Design the base of a trolley that runs on an overhead rail; 200 a year. Datum: the swivel axis at your top face; x across the rail, y along it.

- A 25 mm steel pin, fixed in your part with its head on top, hangs the carrier below; your thickness sets its end play. In a crash it takes 10.4 kN along y, 34 mm below your underside.
- An upright stands on top, x 65 to 125, y ±65. It has M10 threads at x 80 and 110, y ±48, and 8 mm dowels at x 95, y ±22.
- Four guide rollers on M10 screws: x ±60.25, y 99 and −97. Their seats are 25.4 mm across, and 22 mm of screw enters your part.
- A 50 mm round buffer bar butts on one end, at y 120 or −120 depending on the trolley, 25 mm below the top, on an M10 stud.
- A bracket on two M6 screws: x −76, y ±60, 25 mm below the top.

Keep it light.

The crash load on the pin sets the thickness. With 50 mm, the load acts 59 mm from the middle of the pin's seat, and the pressure at the seat's edge reaches about 67 MPa. With 25 mm it would be about 200 MPa, some three quarters of the yield of aluminium 6061-T6. The 50 mm also give the buffer bars their full face.

I mill it from 6061-T6 plate and face both sides, because the thickness sets the swivel's end play. The pin is pressed in, with a small lead-in at the top.

The upright's four M10 screws come from below, with their heads sunk 11 mm so that they don't foul the carrier. The dowel holes are a press fit. The roller threads are 26 deep for 22 mm of screw. The outline is 201 × 240, just enough for the roller seats, and narrows toward the upright. The threads in the edges are drilled in a jig.

The part in CadQuery (millimetres):

```python
"""Trolley foot."""

import cadquery as cq

PITCH = {3: 0.5, 4: 0.7, 5: 0.8, 6: 1, 8: 1.25, 10: 1.5, 12: 1.75, 14: 2, 20: 2.5}  # ISO 261 coarse threads
CLEAR = {3: 3.4, 4: 4.5, 5: 5.5, 6: 6.6, 8: 9, 10: 11, 12: 13.5, 14: 15.5}  # ISO 273 clearance holes
LEAD_IN = 0.5
TIGHT = 0.02
RAIL_W = 60
ROLLER_D = 60
ROLLER_PLAY = 0.5
ROLLER_X, ROLLER_Y = (RAIL_W + ROLLER_D + ROLLER_PLAY) / 2, 98
LOWER_ROLLERS = [(s * ROLLER_X, t * ROLLER_Y) for t in (-1, 1) for s in (-1, 1)]  # two pairs hold the trolley in line
ECCENTRIC = 1
FOOT_T = 50
FOOT_LEFT = 76
FOOT_HALF = 120
UPRIGHT_X, UPRIGHT_T, UPRIGHT_W = 65, 60, 130
UPRIGHT_OUT = UPRIGHT_X + UPRIGHT_T
HEAD_SEAT = {6: 11, 8: 15, 10: 18}  # DIN 974 counterbores
UPRIGHT_SCREWS = [(x, y) for x in (15, 45) for y in (-48, 48)]  # across and along its foot
UPRIGHT_DOWELS = [(30, -22), (30, 22)]
PIN_D = 25
SENSOR_ARM_SCREW_Y = 60


def tap(places, d, depth):
    """A blind thread, with its core hole three pitches deeper."""
    return places.cboreHole(round(d - PITCH[d], 1), d, depth, depth + 3 * PITCH[d])


def make_trolley_foot():
    rear = [(UPRIGHT_OUT, UPRIGHT_W / 2 + 5), (80, FOOT_HALF), (-FOOT_LEFT, FOOT_HALF)]
    foot = (
        cq.Workplane("XY")
        .polyline([(x, -y) for x, y in reversed(rear)] + rear)
        .close()
        .extrude(-FOOT_T)
        .edges("|Z")
        .fillet(12)
    )
    foot = (
        foot.faces(">Z")
        .workplane(origin=(0, 0, 0))
        .pushPoints([(0, 0)])
        .cskHole(PIN_D, PIN_D + 2 * LEAD_IN, 90)
    )
    foot = (
        foot.faces("<Z")
        .workplane(origin=(0, 0, -FOOT_T))
        .pushPoints([(UPRIGHT_X + x, y) for x, y in UPRIGHT_SCREWS])
        .cboreHole(CLEAR[10], HEAD_SEAT[10], 11)
    )
    top = foot.faces(">Z").workplane(origin=(0, 0, 0))
    foot = top.pushPoints([(UPRIGHT_X + x, y) for x, y in UPRIGHT_DOWELS]).hole(8 - TIGHT)
    top = foot.faces(">Z").workplane(origin=(0, 0, 0))
    foot = tap(top.pushPoints([(x, y + ECCENTRIC) for x, y in LOWER_ROLLERS]), 10, 26)
    for side, s in (("<Y", -1), (">Y", 1)):
        end = foot.faces(side).workplane(origin=(0, s * FOOT_HALF, -FOOT_T / 2))
        foot = tap(end.pushPoints([(0, 0)]), 10, 22)
    left = foot.faces("<X").workplane(origin=(-FOOT_LEFT, 0, -FOOT_T / 2))
    return tap(left.pushPoints([(s * SENSOR_ARM_SCREW_Y, 0) for s in (-1, 1)]), 6, 16)


result = make_trolley_foot()
```
